Design the insulating base for the live side of a 600 V, 60 A switch, 2,000 a year. From the rotor's axis, x is sideways and y up; z is forward from an earthed pan.

Poles stand at x = −40, 0 and 40. Each has two copper straps, 16 mm wide, with their backs at z = 12. The upper one carries a jaw at y = 41; the lower one a jaw at y = −20 and a fuse clip at y = −37. One 4 × 10 thread-forming screw holds each strap, at y = 26 in the upper and y = −4 in the lower. The 27 mm fuse ends at y = −29.

The rotor's 14 mm shaft turns at z = 42, and its blades reach back to z = 36 near the shaft. Arc chutes, 25 mm wide, stand at y = 33 to 59, from z = 14. Insulated cables enter from behind near y = 56.

The pan is tapped M4 at x = ±69, y = −42, and M5 at x = ±69, y = 28. The M5 screws also hold a cover that meets the base at z = 42, from y = −15 up. Its roof runs back to z = 0 just above y = 63 and closes the top of the poles' cells. Another base begins at y = −53.7.

One moulding holds the contacts, fuse ends, chutes and rotor in line and walls off the poles. PBT-GF30 V0 is stiff, insulates and resists flame, and it moulds all these ribs in one shot.

Four barriers, 3.2 mm thick at the root, separate the poles. At the axis they end at z = 42 in half-round seats of 14.3 mm for the shaft. The cover closes them. The seats open forward, so the mould needs no side core. A cross wall up to z = 35 parts line from load, 1 mm behind the blades.

Ribs and bosses carry the straps 12 mm above the pan, and side ribs keep them from turning. The straps' screw holes are blind, so 3 mm of floor stays between live screws and earthed metal.

Short ribs from the barriers stop the fuse's end and form pockets for the chutes. Notches 11.5 mm wide let only the cables out.

Walls have 0.5 to 1° of draft, and their roots are rounded by 0.6 mm.

The model, in build123d:

```python
"""Line base."""

from build123d import *

SHEET = 1.5
M4_CLEAR = 4.5
M5_CLEAR = 5.5
PAN_Y = 120
ROTOR_Y = 78
PITCH, FLOOR, SEAT, RIB, BARRIER, ROOT, PILOT = 40, 3, 12, 2, 3.2, 0.6, 3.4
POLES = [-PITCH, 0, PITCH]
BARRIERS = [(k - 1.5) * PITCH for k in range(4)]
BASE_W = 3 * PITCH + BARRIER
AXIS = PAN_Y - ROTOR_Y
ROTOR_D = 14
BLADE_W, BLADE_TIP, BLADE_TAIL = 12, 47, 26
JAW_W = 16.4
JAW_L = 12
LINE_JAW = BLADE_TIP - JAW_L / 2
LINE_SCREW = 26
TERMINAL = 52
STRAP_HOLES = (0, 17, 33)
CLIP_L = 16
LOAD_JAW = JAW_L / 2 - BLADE_TAIL
LINE_CLIP = LOAD_JAW - STRAP_HOLES[1]
EAR_X, LINE_EAR, COVER_EAR = 69, -42, 28
BASE_TOP = 63
LEAD_NOTCH = 11.5
CHUTE_FOOT = 14
CHUTE_W = 22
CHUTE_FROM = 33
CHUTE_TO = 59
TAB_Y = 47
SUBTRACT = Mode.SUBTRACT


def both_sides(*half):
    return [(-x, *rest) for x, *rest in half[::-1]] + list(half)


def span(x0, x1, y0, y1, mode=Mode.ADD):
    with Locations(((x0 + x1) / 2, (y0 + y1) / 2)):
        Rectangle(abs(x1 - x0), abs(y1 - y0), mode=mode)


def circles(d, *places, mode=SUBTRACT):
    with Locations(*places):
        Circle(d / 2, mode=mode)


def at_x(x):
    return Plane.YZ.offset(x)


def at_z(z):
    return Plane.XY.offset(z)


def rounds(plane, d, length, *places, taper=0, mode=Mode.ADD):
    with BuildSketch(plane) as sketch:
        circles(d, *places or [(0, 0)], mode=Mode.ADD)
    extrude(sketch.sketch, length, taper=taper, mode=mode)


def holes(plane, d, depth, *places):
    rounds(plane, d, depth, *places, mode=SUBTRACT)


def block(plane, x0, x1, y0, y1, height, taper=0, mode=Mode.ADD):
    with BuildSketch(plane) as sketch:
        span(x0, x1, y0, y1)
    extrude(sketch.sketch, height, taper=taper, mode=mode)


def wall(x0, x1, y0, y1, top, draft=1):
    block(at_z(FLOOR), x0, x1, y0, y1, top - FLOOR, draft)


def round_roots(moulding):
    floors = moulding.faces().filter_by(Plane.XY).filter_by_position(Axis.Z, FLOOR - 0.1, FLOOR + 0.1)
    uprights = {edge for face in moulding.faces() if face.center().Z > FLOOR + 1 for edge in face.edges()}
    fillet([edge for edge in floors.edges() if edge in uprights], ROOT)


def strap_seat(x, start, end, screw, ribs):
    """Two ribs that key a strap and what stands on it, the ribs under it and its screw boss."""
    inner = JAW_W / 2 + 0.2
    for hand in (-1, 1):
        wall(x + hand * inner, x + hand * (inner + RIB), start, end, SEAT + 6)
    for y in ribs:
        wall(x - inner - 1, x + inner + 1, y - RIB / 2, y + RIB / 2, SEAT)
    rounds(at_z(FLOOR), 9, SEAT - FLOOR, (x, screw), taper=1)
    rounds(at_z(SEAT), PILOT, FLOOR - SEAT, (x, screw), taper=0.5, mode=SUBTRACT)


def buttresses(y, inner, top):
    """A rib from each barrier toward each pole."""
    for x in POLES:
        for hand in (-1, 1):
            wall(x + hand * inner, x + hand * PITCH / 2, y, y + RIB, top, 0.5)


def fuse_seats(y, start, end):
    for x in POLES:
        strap_seat(x, y - 9, y + STRAP_HOLES[2] + 5, y + STRAP_HOLES[2], [y - 6.5, y + 8.5, y + 24])
    for x in BARRIERS:
        wall(x - BARRIER / 2, x + BARRIER / 2, start, end, 52, 0.5)


def base_floor(start, end, ears):
    with BuildSketch() as sketch:
        span(-BASE_W / 2 - 1, BASE_W / 2 + 1, start - 0.7, end + 0.7)
        with Locations(*[(0, y) for y in ears]):
            SlotCenterToCenter(2 * EAR_X, 13)
            circles(M4_CLEAR, *both_sides((EAR_X, 0)))
    extrude(sketch.sketch, FLOOR)


start = LINE_CLIP - 15
with BuildPart() as base:
    base_floor(start, BASE_TOP, [LINE_EAR, COVER_EAR])
    fuse_seats(LINE_CLIP, start, -16)
    for x in BARRIERS:
        wall(x - BARRIER / 2, x + BARRIER / 2, start, BASE_TOP, AXIS, 0.5)
    wall(BARRIERS[0], BARRIERS[3], 12, 15, AXIS - BLADE_W / 2 - 1, 0.5)  # parts line from load
    for x in POLES:
        strap_seat(x, 14, BLADE_TIP, LINE_SCREW, [LINE_JAW - 6])
    buttresses(LINE_CLIP + CLIP_L / 2 + 0.2, 9.4, 40)  # the fuse's end stop
    for y, inner in ((CHUTE_FROM - RIB - 0.2, 9.4), (TAB_Y + 2, CHUTE_W / 2 + SHEET + 0.2), (CHUTE_TO + 0.2, 9.4)):  # the chute's pocket
        buttresses(y, inner, 38)
    for y in (CHUTE_FROM - 1, CHUTE_TO - 1):
        buttresses(y, 9.4, CHUTE_FOOT)
    rounds(at_z(FLOOR), 11, AXIS - FLOOR, *both_sides((EAR_X, COVER_EAR)), taper=0.5)
    for hand in (-1, 1):
        wall(hand * BARRIERS[3], hand * EAR_X, COVER_EAR - FLOOR / 2, COVER_EAR + FLOOR / 2, AXIS, 0.5)
    round_roots(base)
    for x in POLES:
        block(Plane.XY, x - LEAD_NOTCH / 2, x + LEAD_NOTCH / 2, TERMINAL - 3, BASE_TOP + 1, FLOOR + 1, mode=SUBTRACT)  # only the insulated lead leaves its cell
    block(Plane.XY, -BASE_W, BASE_W, BASE_TOP, BASE_TOP + 1, FLOOR + 1, mode=SUBTRACT)
    rounds(at_z(AXIS), M5_CLEAR + 0.7, -AXIS, *both_sides((EAR_X, COVER_EAR)), taper=0.5, mode=SUBTRACT)
    holes(at_x(-BASE_W / 2), ROTOR_D + 0.3, BASE_W, (0, AXIS))

result = base.part
```
